A sitter leans on this part with 330 N, square to the tube hoop that carries it. The hoop is an upside-down U of 19.05 mm tube: its top bar is the datum, its legs are 213 mm either side of the middle on their axes, and its corners have a radius of 80 mm. Each leg has a 3.3 mm hole in its front wall, 102 mm below the top bar's axis, for a 4.2 mm tapping screw. When the chair is folded, the seat lies between the legs in the hoop's plane, with its front edge 164 mm below the top bar's axis, and this part must end above it. Folded chairs are stacked flat at 49 mm, backrest on backrest, and must locate on one another without metal touching. It stands in sun and rain, and 200,000 are made a year.

If the shell lies over the hoop from the front, the sitter pushes it onto the tube, and the two screws only keep it from lifting off. So I mould a hollow shell in UV-stabilised polypropylene, with a 2.5 mm wall and a rim that covers the tube with 1 mm of play.

Between the legs the shell would sag, and three cross ribs, 1.4 mm at their edges, carry the push out to the sides. In a stack the ends of these ribs rest on the pad below. A tapered fork at each side drops beside the screw block of the chair below, astride a small rib, and locates the two.

The screws pass through 5 mm holes in the blocks. The mould opens square to the hoop and shuts off through the notches where the legs leave, so it needs no slides.

The model, in CadQuery:

```python
"""Backrest, lying on its back: x runs across, y up the hoop's legs and z toward the sitter.
The hoop's axis lies in the plane z = 0, and that of its top bar at y = HOOP_Y."""

import math

import cadquery as cq

SIDES = (-1, 1)
TUBE = 19.05
TUBE_R = TUBE / 2
STACK_PITCH = 49  # from one folded chair to the next
MAIN_X = 213
HOOP_Y = 948
HOOP_R = 80
BACK_SCREW_Y = 846
RIB = 1.7
RIB_DRAFT = 0.5
BACK_WALL, BACK_REAR_Z, RIM_PLAY, VALLEY_R, BACK_HOLE = 2.5, -6, 1, 5, 5
BACK_LOW_Y, BACK_LOW_R, BACK_LOW_DRAFT, BACK_LOW_EDGE_R = 786, 2400, 8, 3.5
PAD_INSET, PAD_DRAFT, PAD_EDGE_R = 9, 14, 6
PAD_FACE = [(BACK_LOW_Y - 20, 44, 35), (HOOP_Y + 10, 38, 7)]  # y, height at the sides, depth of the hollow
BLOCK_Y, BLOCK_L, BLOCK_W, BLOCK_Z, FENCE_Z, FENCE_T = BACK_SCREW_Y - 3, 28, 15, 13.5, 22, 2.5
NUB_X, NUB_W, NUB_H = 130, 4, 2
BACK_RIB, BACK_RIB_Z, BACK_RIB_YS = 1.4, -20, (808, 830, 860)
FORK_X, FORK_W, FORK_REACH = 201.3, 18, 5


def hoop(end_y):
    return (
        cq.Workplane("XY")
        .moveTo(MAIN_X, end_y)
        .lineTo(MAIN_X, HOOP_Y - HOOP_R)
        .tangentArcPoint((MAIN_X - HOOP_R, HOOP_Y), relative=False)
        .lineTo(-MAIN_X + HOOP_R, HOOP_Y)
        .tangentArcPoint((-MAIN_X, HOOP_Y - HOOP_R), relative=False)
        .lineTo(-MAIN_X, end_y)
        .wire()
    )


def above(rows, drop, half_width):
    """All that lies above a face which is hollowed across x; rows of (y, height at the sides, depth)."""
    sections = []
    for y, z, depth in rows:
        left, right = (-half_width, z - drop), (half_width, z - drop)
        sections.append(
            cq.Workplane("XZ", origin=(0, y, 0))
            .moveTo(*left)
            .bezier([(0, z - drop - 2 * depth), right], includeCurrent=True)
            .lineTo(half_width, 80)
            .lineTo(-half_width, 80)
            .close()
            .val()
        )
    return cq.Workplane(obj=cq.Solid.makeLoft(sections))


def rib(start, end, bottom, thickness=RIB):
    """A drafted wall between two points of the plan, from its edge up into a shell."""
    run, height = cq.Vector(*end) - cq.Vector(*start), 45 - bottom
    flare = height * math.tan(math.radians(RIB_DRAFT))
    base = cq.Plane(origin=(*start, bottom), xDir=cq.Vector(0, 0, 1).cross(run), normal=run)
    return (
        cq.Workplane(base)
        .polyline([
            (-thickness / 2, 0),
            (thickness / 2, 0),
            (thickness / 2 + flare, height),
            (-thickness / 2 - flare, height),
        ])
        .close()
        .extrude(run.Length)
    )


def back_body(inset):
    """The backrest as a solid, less inset on its face, rim and lower edge."""
    crest, start_y, top = TUBE_R + BACK_WALL - inset, BACK_LOW_Y - 10, 50
    slope = math.radians(PAD_DRAFT)
    pad_side = [(-PAD_INSET - inset / math.cos(slope) - z * math.tan(slope), z) for z in (crest, top)]
    valley, shoulder = pad_side[0], (crest + RIM_PLAY - 0.2, crest)
    # The rim lies over the hoop, and sweeps up into the side of the pad
    section = (
        cq.Sketch()
        .polygon([
            (-45, BACK_REAR_Z),
            (crest + RIM_PLAY + 0.2, BACK_REAR_Z),
            shoulder,
            *pad_side,
            (-45, top),
            (-45, BACK_REAR_Z),
        ])
        .vertices(cq.selectors.NearestToPointSelector(valley))
        .fillet(VALLEY_R + inset)
        .reset()
        .vertices(cq.selectors.NearestToPointSelector(shoulder))
        .fillet(crest)
        .reset()
    )
    middle = cq.Workplane("XY", origin=(0, start_y, BACK_REAR_Z)).box(
        2 * (MAIN_X - 44), HOOP_Y - 44 - start_y, top - BACK_REAR_Z, centered=(True, False, False)
    )
    body = (
        cq.Workplane("XZ", origin=(MAIN_X, start_y, 0))
        .placeSketch(section)
        .sweep(hoop(start_y), transition="transformed")
        .union(middle)
        .cut(above(PAD_FACE, inset, MAIN_X + 20))
    )
    body = (
        body.faces(cq.selectors.NearestToPointSelector((0, 865, 27)))
        .edges()
        .filter(lambda e: e.Center().y > start_y + 1)
        .fillet(PAD_EDGE_R - inset)
    )
    # The lower edge hangs in a shallow arc
    low_r = BACK_LOW_R - inset
    body = body.intersect(
        cq.Workplane(
            obj=cq.Solid.makeCone(
                low_r,
                low_r - 60 * math.tan(math.radians(BACK_LOW_DRAFT)),
                60,
                cq.Vector(0, BACK_LOW_Y + BACK_LOW_R, BACK_REAR_Z),
                cq.Vector(0, 0, 1),
            )
        )
    )
    return (
        body.faces("%CONE")
        .faces("<Y")
        .edges()
        .filter(lambda e: e.Center().z > BACK_REAR_Z + 1)
        .fillet(BACK_LOW_EDGE_R - inset)
    )


def back_fittings():
    """The two screw blocks and the two nubs that stand on the rim."""
    root_z, crest = 5, TUBE_R + BACK_WALL
    # Block: a flat for the screw, fenced on three sides and ribbed to the pad
    block = (
        cq.Workplane("XY", origin=(MAIN_X, BLOCK_Y, root_z))
        .rect(BLOCK_W, BLOCK_L)
        .extrude(FENCE_Z - root_z, taper=1.5)
    )
    flare = FENCE_Z * math.tan(math.radians(1.5))
    pocket = (
        cq.Workplane("XY", origin=(MAIN_X + FENCE_T, BLOCK_Y, BLOCK_Z))
        .rect(BLOCK_W, BLOCK_L - 2 * FENCE_T)
        .workplane(offset=FENCE_Z)
        .rect(BLOCK_W + 2 * flare, BLOCK_L - 2 * FENCE_T + 2 * flare)
        .loft(ruled=True)
    )
    slant = cq.Plane(origin=(MAIN_X + BLOCK_W / 2, BLOCK_Y, BLOCK_Z + 0.5), xDir=(0, 1, 0), normal=(2, 0, 3))
    over = cq.Workplane(slant).box(100, 100, 50, centered=(True, True, False))
    block_rib = (
        cq.Workplane("XY", origin=(MAIN_X - BLOCK_W / 2 + 1 - 12 / 2, BLOCK_Y, root_z))
        .rect(12, FENCE_T)
        .extrude(FENCE_Z - root_z - 1, taper=1)
    )
    # Nub across the top of the rim
    outline = (
        cq.Sketch()
        .polygon([
            (-17, root_z),
            (crest - 1, 0),
            (crest - 1.5, crest + NUB_H),
            (-17, crest + 2 * NUB_H),
            (-17, root_z),
        ])
        .vertices(">>Y[-2]")
        .fillet(6)
        .reset()
    )
    nub = (
        cq.Workplane("YZ", origin=(NUB_X, HOOP_Y, 0))
        .placeSketch(outline)
        .extrude(NUB_W / 2, both=True, taper=3)
    )
    return block.cut(pocket).cut(over).union(block_rib).union(nub).mirror("YZ", union=True)


def tube_exits():
    """The notches in the backrest's lower edge through which the frame passes."""
    half = TUBE_R + RIM_PLAY + 0.4
    height = TUBE_R + 0.7 - BACK_REAR_Z
    section = (
        cq.Sketch()
        .push([(side * MAIN_X, BACK_REAR_Z + height / 2) for side in SIDES])
        .trapezoid(2 * half + 0.6, height, 88.5)
        .reset()
        .vertices(">Y")
        .fillet(TUBE_R)
        .reset()
    )
    return cq.Workplane("XZ", origin=(0, BACK_LOW_Y + 20, 0)).placeSketch(section).extrude(70)


def fork():
    """The wall that ends the ribs. In a stack its tip drops between the pad and the block of the chair below, astride the block's rib."""
    tip, low, high = FENCE_Z - 1 - STACK_PITCH - FORK_REACH, BACK_RIB_YS[0] - 3, BACK_RIB_YS[-1] + 6
    outline = (
        cq.Sketch()
        .polygon([
            (low - 1, 40),
            (low, BACK_RIB_Z),
            (BLOCK_Y - FORK_W, BACK_RIB_Z),
            (BLOCK_Y - FORK_W / 2, tip),
            (BLOCK_Y + FORK_W / 2, tip),
            (BLOCK_Y + FORK_W, BACK_RIB_Z),
            (high, BACK_RIB_Z),
            (high + 1, 40),
            (low - 1, 40),
        ])
        .push([(BLOCK_Y, tip + (FORK_REACH + 0.5) / 2)])
        .trapezoid(FENCE_T + 4, FORK_REACH + 0.5, 73, mode="s")
        .reset()
        .vertices("<Y or >>Y[2]")
        .fillet(2)
        .reset()
    )
    return (
        cq.Workplane("YZ")
        .placeSketch(outline)
        .extrude(MAIN_X)
        .intersect(rib((FORK_X, BACK_LOW_Y), (FORK_X, HOOP_Y), tip))
    )


def back_ribs():
    """The ribs that carry the sitter's push out to the frame. In a stack their ends rest on the pad of the chair below."""
    ribs = cq.Workplane("XY")
    for y in BACK_RIB_YS:
        ribs = ribs.union(rib((-FORK_X, y), (FORK_X, y), BACK_RIB_Z, BACK_RIB))
    behind = cq.Workplane("XY", origin=(0, HOOP_Y, BACK_REAR_Z - STACK_PITCH)).box(
        2 * MAIN_X, HOOP_Y, STACK_PITCH, centered=(True, True, False)
    )
    return (
        ribs.intersect(above(PAD_FACE, STACK_PITCH, MAIN_X + 20))
        .union(fork().mirror("YZ", union=True))
        .intersect(back_body(BACK_WALL / 2).union(behind))
    )


holes = (
    cq.Workplane("XY", origin=(0, 0, -60))
    .pushPoints([(side * MAIN_X, BACK_SCREW_Y) for side in SIDES])
    .circle(BACK_HOLE / 2)
    .extrude(120)
)

result = (
    back_body(0)
    .union(back_fittings())
    .cut(back_body(BACK_WALL))
    .cut(tube_exits())
    .union(back_ribs())
    .cut(holes)
)
```
